- Toothed part that holds the bend of a toy rover's body; a worm turns round it. Number needed: 50,000 a year.
- Datum: hinge axis, z = 0 in the worm's plane; angles in the housing (mm, degrees).
- Worm: one start, module 1.25, 13 pitch diameter, 14 long, axis 24 from the hinge; its thread is 0.4 thinner than standard. It travels from 0 to −90.
- Holding load: 2.3 N m, either way.
- Housing, z above 4.1: a tube of 18.16 bore with six 2.1 slots, 4.2 deep, at 45 + 60k.
- Housing barrel: outer radius 19, inner 17.2 (with draft, 17.1 at z −4 to −7), with a window from −120.4 to 30.4 that must stay closed. It is 8.25 wide at its ends; from −114 to 24 it widens for the worm, to 10.6 inside and 13 outside. Above z 4.1 two walls from the tube to the barrel, at −117 and 27, shut the worm's way off.
- A clutch 14 across passes through the middle and turns there.
- A gear of radius 15.4 turns at z −4.5 to −8; its grease must stay away from the worm.

2.3 N m at the 17.5 mm pitch radius is 131 N on a tooth. Acetal slides well on a worm, and moulding gives teeth, drum and keys at once.

- Module 1.25 with 28 teeth to the full circle fits the 24 mm centres. The teeth are 8 mm wide and, using the room the thin thread leaves, 2.54 mm thick at the root. One tooth loaded at its tip sees 6 × 131 × 2.81 / (8 × 2.54²) = 43 MPa, two thirds of acetal's yield.
- The teeth span about 140 degrees, 25 past each end of the travel, because half the worm covers about 23. Solid blocks at both ends fill the window.
- The body is a closed drum with a 2 mm web and a 15 mm bore for the clutch.
- Six keys on an 18 mm hub share the torque: 2.3 / 0.0097 / 6 = 40 N each, about 8 MPa.
- Along the teeth a 3 mm skirt runs round the gear, 0.17 mm inside the barrel, and keeps its grease from the worm.

The part in CadQuery (millimetres):

```python
"""Hinge sector."""

from math import acos, cos, degrees, pi, radians, sin, tan
import cadquery as cq

WALL = 1.8
SLIM = 0.6  # degrees: bosses, ribs and bores
PLAY = 0.25  # in moulded running fits
BACKLASH = 0.2
BODY_ANGLE = 120
TILT = (180 - BODY_ANGLE) / 2
BARREL_R = 19
LAST = 0.6
LAST_WHEEL = 50
SHIFT = 0.3
SECTOR_TEETH, SECTOR_W, SECTOR_FROM, SECTOR_TO = 28, 8, -120, 30
SECTOR_WEB, SECTOR_RIM_R, SECTOR_SKIRT = 2, (12.6, 13.9), 3
SECTOR_HUB_R, SECTOR_HUB_L, SECTOR_KEYS, KEY_W, KEY_L, KEY_FROM = 9, 6, 6, 2, 4, 45
TOOTH_GAIN = 0.4  # the acetal teeth are so much thicker, and the glass-filled thread so much thinner
WORM_MODULE = 1.25


def polar(r, angle):
    return r * cos(radians(angle)), r * sin(radians(angle))


def lean(height, draft=SLIM):
    return abs(height) * tan(radians(draft))


def turned(points, arc=360, start=0):
    """A section (r, z) revolved about z."""
    return (
        cq.Workplane("XZ")
        .polyline(points)
        .close()
        .revolve(arc, (0, 0, 0), (0, 1, 0))
        .rotate((0, 0, 0), (0, 0, 1), start)
    )


def gear_blank(z0, z1, module, teeth, backlash=BACKLASH):
    """A 20 degree spur gear with a tooth on +x."""
    pressure, pitch_r = radians(20), module * teeth / 2
    base = pitch_r * cos(pressure)
    tip, root = pitch_r + module, pitch_r - module * 1.25

    def half(r):
        roll = acos(min(base / r, 1))
        on_pitch = (pi / 2 - backlash / 2 / module) / teeth
        return degrees(on_pitch + tan(pressure) - pressure - tan(roll) + roll)

    flank, pitch = (base, (base + tip) / 2, tip), 360 / teeth
    outline = cq.Workplane("XY", origin=(0, 0, z0)).moveTo(*polar(root, -half(base)))
    for k in range(teeth):
        at = pitch * k
        rise = [polar(r, at - half(r)) for r in flank]
        fall = [polar(r, at + half(r)) for r in reversed(flank)]
        outline = (
            outline.lineTo(*rise[0])
            .threePointArc(rise[1], rise[2])
            .lineTo(*fall[0])
            .threePointArc(fall[1], fall[2])
            .lineTo(*polar(root, at + half(base)))
            .threePointArc(polar(root, at + pitch / 2), polar(root, at + pitch - half(base)))
        )
    return outline.close().extrude(z1 - z0)


def sector_room():
    """The hollow in the sector's drum, and the bore that the clutch passes through."""
    half, inner, through = SECTOR_W / 2, SECTOR_RIM_R[0], SECTOR_HUB_R - 1.5
    return turned([
        (0, -half),
        (inner, -half),
        (inner - 0.1, half - SECTOR_WEB - 0.6),
        (inner - 0.7, half - SECTOR_WEB),
        (through, half - SECTOR_WEB),
        (through - 0.1, half + SECTOR_HUB_L),
        (0, half + SECTOR_HUB_L),
    ])


# A closed drum on the hinge axis with teeth over part of its rim; its hub is keyed in the housing's tube
half, span, hub_top = SECTOR_W / 2, SECTOR_TO - SECTOR_FROM, SECTOR_W / 2 + SECTOR_HUB_L
inner, outer = SECTOR_RIM_R
root = WORM_MODULE * (SECTOR_TEETH / 2 - 1.25)
skirt = BARREL_R - WALL - PLAY
clear = LAST * (LAST_WHEEL / 2 + 1 - SHIFT) + 0.4


def segment(r, arc, start):
    return turned([(inner, -half), (r, -half), (r - lean(SECTOR_W), half), (inner, half)], arc, start)


sector = (
    gear_blank(-half, half, WORM_MODULE, SECTOR_TEETH, BACKLASH - 2 * TOOTH_GAIN)
    .rotate((0, 0, 0), (0, 0, 1), 180 / SECTOR_TEETH - 2 * TILT)
    .intersect(segment(BARREL_R + 1, span - 10, SECTOR_FROM + 5))
)

# End blocks fill the barrel's window; a skirt closes the tooth spaces and runs under the barrel's wall, round the gear
for start in (SECTOR_FROM, SECTOR_TO - 5.5):
    sector = sector.union(segment(BARREL_R, 5.5, start))
sector = sector.union(turned([
    (inner, -half),
    (clear, -half),
    (clear + 0.05, -half - SECTOR_SKIRT),
    (skirt - 0.05, -half - SECTOR_SKIRT),
    (skirt, -half),
    (skirt, 0.2 - half),
    (root - 0.3, 2 - half),
    (inner, 2 - half),
], span, SECTOR_FROM))

drum = turned([
    (0, -half),
    (outer, -half),
    (outer - 0.1, half),
    (SECTOR_HUB_R, half),
    (SECTOR_HUB_R - 0.06, hub_top - 0.5),
    (SECTOR_HUB_R - 0.5, hub_top),
    (0, hub_top),
])
keys = (
    cq.Workplane("XY", origin=(0, 0, half))
    .polarArray(SECTOR_HUB_R + 0.45, KEY_FROM, 360, SECTOR_KEYS)
    .rect(1.9, KEY_W)
    .extrude(KEY_L, taper=SLIM)
)

result = sector.union(drum).union(keys).cut(sector_room())
```
